Design the body of a trolley that runs inside a slotted track and carries 3.7 kN below it. Heights are from the track's underside, lengths from the trolley's middle.

- The slot is 23 mm wide, 20 at worst, between lips 27 mm high. Inside, the track is free up to 156 mm.
- Two wheel axles cross the body at 75 mm each way, 72.9 mm up. Each has a 20 mm press seat with a collar on one side.
- Two 19 mm guide rollers turn on upright M6 x 20 screws at 122 mm each way. Roller and spacer are 9 mm high, the screw head 6 mm; all of it must stay between the lips.
- Under the track, packers 170 mm long are welded to both sides, from -30 to -8 mm.
- Rubber stops, 40 mm in diameter and 130 mm up, end the travel. The body must hit them, not the rollers.

200 a year.

Everything lies in one upright plane, so a single plate will do: 12 mm S235, laser-cut, with reamed axle seats and tapped roller holes. In the narrowest slot 12 mm still leaves 4 mm a side, and an M6 thread in the edge keeps 3 mm of steel beside it.

The upper part is 280 mm long. Its ends stand 140 mm out, beyond the rollers at 131.5 mm, and reach up to 145 mm, past the middle of the rubber stops.

A shelf at 21 mm carries the rollers. They run from 12 to 18 mm up and their screw heads end at 6 mm, all between the lips.

The keel narrows to 190 mm, which clears the rollers by 17 mm and leaves room to weld the packers. Each axle seat bears 1850 / (20 x 12) = 8 MPa. The seats have a lead-in on one face for pressing.

CAD program (build123d, mm):

```python
"""Trolley plate, laid flat: x runs from the trolley's middle, y is the height from the track's underside, z the thickness."""

import math
from build123d import *

MOUTH = 0.5
TRACK_WIDE = 90
TRACK_HIGH = 160
TRACK_T = 4
SLOT, LIP, FLANGE_SLOPE, RIDGE = 23, 27, 15, 22  # the trolley runs in a slot of 20 to 28, centred by its tapered wheels
TRACK_LINE = [((SLOT + TRACK_T) / 2, 0), ((SLOT + TRACK_T) / 2, LIP),
              ((TRACK_WIDE - TRACK_T) / 2, LIP + ((TRACK_WIDE - SLOT) / 2 - TRACK_T) * math.tan(math.radians(FLANGE_SLOPE))),
              ((TRACK_WIDE - TRACK_T) / 2, TRACK_HIGH - TRACK_T / 2), (TRACK_T / 2, TRACK_HIGH - TRACK_T / 2), (TRACK_T / 2, TRACK_HIGH + RIDGE)]
TROLLEY_T, TROLLEY_LONG, TROLLEY_TOP, TROLLEY_SHELF, TROLLEY_KEEL, TROLLEY_LOW, WHEELBASE = 12, 280, 145, 21, 190, -30, 150
WHEEL_D = 80
WHEEL_Y = 28
AXLE_SEAT = 20
ROLLER_X = 122
ROLLER_TAP = 15
UP = (Align.CENTER, Align.CENTER, Align.MIN)
X, Y, Z = Vector(1, 0, 0), Vector(0, 1, 0), Vector(0, 0, 1)
SIDES = (-1, 1)


def plane(x, y, z, up=Z, side=None):
    """A plane through a point that faces up; side is its own x."""
    return Plane((x, y, z), side or (Y if abs(up.X) > 0.9 else X), up)


def outline(*corners, eye=None):
    """A polygon, counter-clockwise; a third number rounds that corner. With eye (x, y, r) it is closed by tangents to that circle."""
    points = [c[:2] for c in corners]
    if eye:
        turns = [math.atan2(y - eye[1], x - eye[0]) + way * math.acos(eye[2] / math.dist((x, y), eye[:2])) for (x, y), way in ((points[-1], 1), (points[0], -1))]
        points += [(eye[0] + eye[2] * math.cos(t), eye[1] + eye[2] * math.sin(t)) for t in turns]
    with BuildSketch() as sketch:
        Polygon(*points, align=None)
        if eye:
            with Locations(eye[:2]):
                Circle(eye[2])
        for x, y, radius in (c for c in corners if len(c) == 3):
            fillet(sketch.vertices().sort_by_distance((x, y, 0))[0], radius)
    return sketch.sketch


def drill(d, depth, *spots, point=False):
    """Holes from planes or (x, y) into the piece; point leaves a 118 degree drill's cone."""
    with Locations(*spots):
        Cylinder(d / 2, depth, align=UP, mode=Mode.SUBTRACT)
        if point:
            with Locations((0, 0, depth)):
                Cone(d / 2, 0, 0.3 * d, align=UP, mode=Mode.SUBTRACT)


def tap(d, pitch, depth, *spots):
    """Blind tapped holes: the core is drilled three pitches further."""
    drill(d - pitch, depth + 3 * pitch, *spots, point=True)
    drill(d, depth, *spots)


def ream(d, depth, *spots):
    """Bores for a press fit, with a lead-in."""
    drill(d, depth, *spots)
    with Locations(*spots):
        Cone(d / 2 + MOUTH, d / 2 - MOUTH, 2 * MOUTH, align=UP, mode=Mode.SUBTRACT)


def about(size, middle=0):
    return middle - size / 2, middle + size / 2


def flange_height(y, face):
    """The height of the track's running flange at y: its upper face (1) or its lower one (-1)."""
    slope = math.radians(FLANGE_SLOPE)
    return LIP + (y - TRACK_LINE[1][0]) * math.tan(slope) + face * TRACK_T / 2 / math.cos(slope)


AXLE_UP = flange_height(WHEEL_Y, 1) + WHEEL_D / 2 - 0.04
TROLLEY_AXLES = [(x, AXLE_UP) for x in about(WHEELBASE)]
AXLE_BORES = [plane(x, y, TROLLEY_T, -Z) for x, y in TROLLEY_AXLES]
TROLLEY_ROLLERS = [plane(s * ROLLER_X, TROLLEY_SHELF, TROLLEY_T / 2, Y) for s in SIDES]

with BuildPart() as part:
    side = [(TROLLEY_KEEL / 2, TROLLEY_LOW, 5), (TROLLEY_KEEL / 2, TROLLEY_SHELF, 6), (TROLLEY_LONG / 2, TROLLEY_SHELF, 3), (TROLLEY_LONG / 2, TROLLEY_TOP, 5)]
    extrude(outline(*side, *[(-x, y, r) for x, y, r in reversed(side)]), TROLLEY_T)
    ream(AXLE_SEAT, TROLLEY_T, *AXLE_BORES)
    tap(6, 1, ROLLER_TAP, *TROLLEY_ROLLERS)

result = part.part
```
